This is the fixed blade of a hand shear for 2 mm steel sheet, and it takes 3 kN downwards at a point that runs along its edge; 2,000 are needed a year. From the highest point of the edge, the seat's floor lies 11 mm below, falls 4° towards the front, where it ends 65 mm ahead, and is tipped 10° from square to the plane of cut; a rear wall with a 4 mm root radius, skewed 10°, stops the blade 28.5 mm back at its far side, a clamp leaning 5° pushes on its front end 76.5 mm ahead with about 8 kN, and two M5 screws push on its far side, where the recess ends 31 mm from the cut with the same root radius. The moving blade's edge has a radius of 400 mm and swings nearly 30° about a pivot 17 mm behind and 38.5 mm above that highest point, and the two should cross at a nearly even angle.

Clamp and screws hold this blade from outside, so it needs no holes and can slide sideways when the gap is set. I make it of O1 tool steel, milled from flat bar, hardened to 58 HRC and ground on the seat and on both faces of the edge.

The top is straight up to the crown, then falls 9.9 mm to the toe on a 300 mm radius. With a straight top the crossing angle would shrink much more as the jaw closes. The underside follows the sloping seat, which leaves 6.4 mm of steel at the toe. The last 11 mm overhang the seat: 3 kN at the toe bends the 8.4 mm thick section at the seat's end to about 100 MPa, which hardened O1 bears easily. The cutting face is ground 10° off square, for a strong 80° edge.

At 29 mm wide, the blade leaves 2 mm behind it, which keeps it off the seat's root. It is drawn at the widest gap, 0.3 mm for 2 mm sheet, and the screws set it forward from there; further back it would climb the root. The rear end is skewed to match its wall, so the clamp's thrust pushes the blade away from the moving one. A 4.5 mm relief under that end and a 2 mm chamfer along the back clear the seat's root.

CAD program (FreeCAD, mm):

```python
"""Lower blade. The origin is the highest point of the edge, at the crown, where it starts to fall towards the front.
x runs forward along the seat's floor, so 4° downhill as fitted, y square off the floor, and z across it, away from the moving blade."""

import FreeCAD as App
import Part
from FreeCAD import Vector
from math import asin, cos, degrees, radians, sin

BEVEL = 10
LOWER_L = 105
LOWER_W = 29
LOWER_R = 300
LOWER_FRONT = 76.5
LOWER_T, BED_SLOPE = 11, 4  # as fitted, the flat underside rises to the rear, which leaves the frame thicker under that end
LOWER_RELIEF_L, LOWER_RELIEF_H, LOWER_RELIEF_R, LOWER_CHAMFER = 15, 4.5, 10, 2  # under the rear end and the back, clear of the seat's root
SKEW = 10  # the lower blade's rear end is skewed, so that the clamp can't squeeze it toward the upper one
CLAMP_LEAN = 5


def spoke(radius, angle):
    return Vector(radius * cos(radians(angle)), radius * sin(radians(angle)), 0)


def edge_at(shape, point):
    return next(e for e in shape.Edges if e.CenterOfMass.isEqual(point, 1e-4))


def half_space(origin, normal):
    block = Part.makeBox(400, 400, 200, Vector(-200, -200, 0))
    block.Placement = App.Placement(origin, App.Rotation(Vector(0, 0, 1), normal))
    return block


LOWER_REAR, LOWER_DROP = LOWER_FRONT - LOWER_L, LOWER_R - (LOWER_R**2 - LOWER_FRONT**2) ** 0.5

# The lower blade from the side: straight up to the crown, then falling to an end that leans with the clamp
rear, bottom = LOWER_REAR - 3, -LOWER_T
crown = Vector(0, 0, 0)
heel = spoke(rear, BED_SLOPE)
toe = spoke(LOWER_FRONT, BED_SLOPE) + spoke(-LOWER_DROP, BED_SLOPE + 90)
lean = CLAMP_LEAN + BED_SLOPE
step = Vector(rear + LOWER_RELIEF_L - LOWER_RELIEF_H, LOWER_RELIEF_H - LOWER_T, 0)
relief_end = Vector(rear + LOWER_RELIEF_L, bottom, 0)
foot = toe + spoke((toe.y - bottom) / cos(radians(lean)), lean - 90)
half_arc = degrees(asin(LOWER_FRONT / LOWER_R)) / 2
middle = spoke(-LOWER_R, BED_SLOPE + 90) + spoke(LOWER_R, BED_SLOPE + 90 - half_arc)

outline = Part.makePolygon([crown, heel, Vector(rear, step.y, 0), step, relief_end, foot, toe])
edge_arc = Part.Arc(toe, middle, crown).toShape()
blade = Part.Face(Part.Wire(outline.Edges + [edge_arc])).extrude(Vector(0, 0, LOWER_W))
blade = blade.makeFillet(LOWER_RELIEF_R, [edge_at(blade, step + Vector(0, 0, LOWER_W / 2))])
blade = blade.makeChamfer(LOWER_CHAMFER, [edge_at(blade, (relief_end + foot) * 0.5 + Vector(0, 0, LOWER_W))])

# The bevelled face and the skewed rear end
bevel_normal = spoke(sin(radians(BEVEL)), BED_SLOPE + 90) + Vector(0, 0, cos(radians(BEVEL)))
bevel_side = half_space(crown, bevel_normal)
skew_normal = Vector(cos(radians(SKEW)), 0, sin(radians(SKEW)))
skew_side = half_space(Vector(LOWER_REAR, 0, LOWER_W), skew_normal)

result = blade.common(bevel_side).common(skew_side)
Part.show(result)
```
